- Backs a copper contact whose two fingers press up on the brass cams of a swinging fuse carrier, outdoors near the coast. Copper alone would relax.
- Datum: the M8 bolt's axis and the top face of the contact's base.
- The copper is bent like a C. Its leg's inner face is at x = 33 mm, its upper arm's underside at z = 23 mm, with inside corners of R8.5. The fingers are 9.5 mm wide (7 mm at the tips), 19 mm apart, and end at x = -1 mm.
- The cams bear at x = 5.5 mm. Closed, each needs about 38 N, because 6.3 kA repels a finger with 22 to 28 N. The fingers follow the cams by 1.7 mm.
- A 22 mm wide boss sweeps between the finger tips, up to x = 11 mm.
- The bolt has a 16 mm washer. Steel cheeks stand 40 mm apart.
- 50,000 a year.

The copper needs a spring behind it that stays elastic and does not rust. I stamp it from hard 301 stainless strip, 1.2 mm thick, and nest it inside the copper C, so both bend together and one bolt holds them.

Two arms, 9.5 mm wide and 7 mm at the tips, follow the fingers, so each cam gets its own pressure. If the steel carried all 38 N, the stress in its upright leg would be 38 x 27 / (9.5 x 1.2² / 6) = 450 MPa, which hard 301 strip bears. The die sets the arms higher than their working position, so the cams load them when the carrier closes.

The inside bends are 7.3 mm in radius, about six thicknesses, because hard strip cracks in tight bends. Near the tips the gap widens from 19 to 24 mm, which leaves the boss 1 mm a side. The base stays whole from x = -15 to 13 mm, so the washer bears on flat metal all round its 9 mm hole.

The part in OpenSCAD (millimetres):

```openscad
// Lower spring. The bolt's axis is x = y = 0; the top face of the contact's base, the brief's datum, is at z = 5.5.

$fn = 96;

M8_HOLE = 9;
SADDLE_W = 30;
PAD_T = 2;
PIVOT_Z = 42.5;
FINGER_T = 1.5;
FINGER_SPAN = 38;
FINGER_GAP = 19;
FINGER_ROOT = 33;
FINGER_R = 8.5;
BACKING_T = 1.2;
TOGGLE_ANGLE = 57;
CAM_R = 9;
CAM_LIFT = 6.5;
CUP_BOSS = 22;

// Two arms press the copper fingers up against the carrier's cams and urge it open; the cams of an open carrier clear the fingers
base = 2 * PAD_T + FINGER_T;
top = PIVOT_Z - CAM_R - CAM_LIFT * cos(TOGGLE_ANGLE) - FINGER_T;

function both_sides(half) =
    concat([for (i = [len(half) - 1 : -1 : 0]) [-half[i][0], half[i][1]]], half);

function arc(centre, r, from, to) =
    let (steps = $fn / 4)
    [for (i = [0 : steps]) let (a = from + (to - from) * i / steps)
        centre + r * [cos(a), sin(a)]];

// One face of the bent strip, a depth d inside its outer face
function strip_face(d) = concat(
    [[-1, top - d]],
    arc([FINGER_ROOT - FINGER_R, top - FINGER_R], FINGER_R - d, 90, 0),
    arc([FINGER_ROOT - FINGER_R, base + FINGER_R], FINGER_R - d, 0, -90),
    [[-SADDLE_W / 2, base + d]]
);

// The section of the bent strip
module folded() {
    inner = strip_face(BACKING_T);
    polygon(concat(strip_face(0), [for (i = [len(inner) - 1 : -1 : 0]) inner[i]]));
}

difference() {
    rotate([90, 0, 0])
        linear_extrude(FINGER_SPAN, center = true)
            folded();

    linear_extrude(PIVOT_Z)
        offset(r = 3) offset(delta = -3)
            translate([13, -FINGER_GAP / 2])
                square([SADDLE_W, FINGER_GAP]);

    // the carrier's boss swings between the arms' tips
    translate([0, 0, 2 * base])
        linear_extrude(PIVOT_Z)
            polygon(both_sides([
                [11, -CUP_BOSS / 2 - 1],
                [18, -FINGER_GAP / 2],
                [18, FINGER_GAP / 2],
                [11, CUP_BOSS / 2 + 1]
            ]));

    cylinder(h = PIVOT_Z, d = M8_HOLE);
}
```
